The tail boom of an unmanned aircraft comes off for transport. This ring ends the boom, and a bought V-band clamps it to a ring on the pod. All sizes are in mm, measured from the joint face.

1. The boom is a 1 mm plastic shell. Its inside tapers from 147 at 5 behind the face to 145 at 17.
2. The band is 10 wide over both rings. Its flanks lean 20 degrees from the joint plane. On this side they lie 4.0 from the face at diameter 144.2, and 3.0 at 149.4.
3. The pod's ring has a pilot of diameter 133.9 that stands 2 proud, and a 2.5 pin at radius 69 that stands 4 proud.
4. A cable plug, 15 across and centred 50 off the axis, passes through.
5. Loads: 60 N m of bending from the tail, and 150 N of pull at launch.
6. Outdoors, -20 to +40 °C. 40 a year.

Each function gets its own surface, and all but the dowel hole can be turned. I take 6061 aluminium tube, turn the spigot first, then the face that joins, and anodise it.

The flange is 148.4 mm across with a 20 degree back, so the band wedges the rings together as it tightens. Behind it a neck of 143 mm gives the band's edge room. A recess of 134 mm, 2.5 deep, fits the pilot with 0.1 mm of play and takes side loads off the band. A 2.6 mm hole for the pin sets the boom's angle.

The spigot tapers from 146.3 to 144 mm and leaves 0.3 to 0.5 mm for adhesive. Bending puts 60,000 / (π × 73²) = 3.6 N on each millimetre of rim. Over 11.6 mm of bond that is 0.3 MPa, so the spigot can end at 17 mm and thin to 1.5 mm. The 130 mm bore lets the plug through.

CAD program (CadQuery, mm):

```python
"""Boom ring."""

from math import radians, tan
import cadquery as cq

BAND_W = 10
RING_FLANGE_D = 148.4
RING_NECK_D = 143
RING_FLANGE_T = 4.2
RING_BORE = 130
RING_PILOT_D = 134
RING_L = 17
BOOM_SPIGOT_D = (146.3, 144)
RING_DOWEL_R = 69
RING_DOWEL_HOLE = 2.6
RING_FLANK = 20
RING_LIP = BAND_W / 2 + 0.4
RING_WEB = 7


def turned(profile):
    """A body of revolution about z from (diameter, z) corners."""
    return (
        cq.Workplane("XZ")
        .polyline([(d / 2, z) for d, z in profile])
        .close()
        .revolve(360, (0, 0, 0), (0, 1, 0))
    )


def flank(d):
    """A corner on the sloping back of a ring's flange, by which the band wedges the rings together."""
    return d, RING_FLANGE_T - (d - RING_NECK_D) / 2 * tan(radians(RING_FLANK))


spigot = BOOM_SPIGOT_D
face = [(RING_BORE, 2.5), (RING_PILOT_D, 2.5), (RING_PILOT_D, 0)]

ring = turned([
    *face, (RING_FLANGE_D, 0), flank(RING_FLANGE_D), flank(RING_NECK_D), (RING_NECK_D, RING_LIP), (spigot[0], RING_LIP),
    (spigot[1], RING_L), (RING_NECK_D - 2, RING_L), (RING_NECK_D - 2, RING_WEB), (RING_BORE, RING_WEB),
])
dowel_hole = cq.Workplane("XY").center(RING_DOWEL_R, 0).circle(RING_DOWEL_HOLE / 2).extrude(RING_WEB)

result = ring.cut(dowel_hole)
```
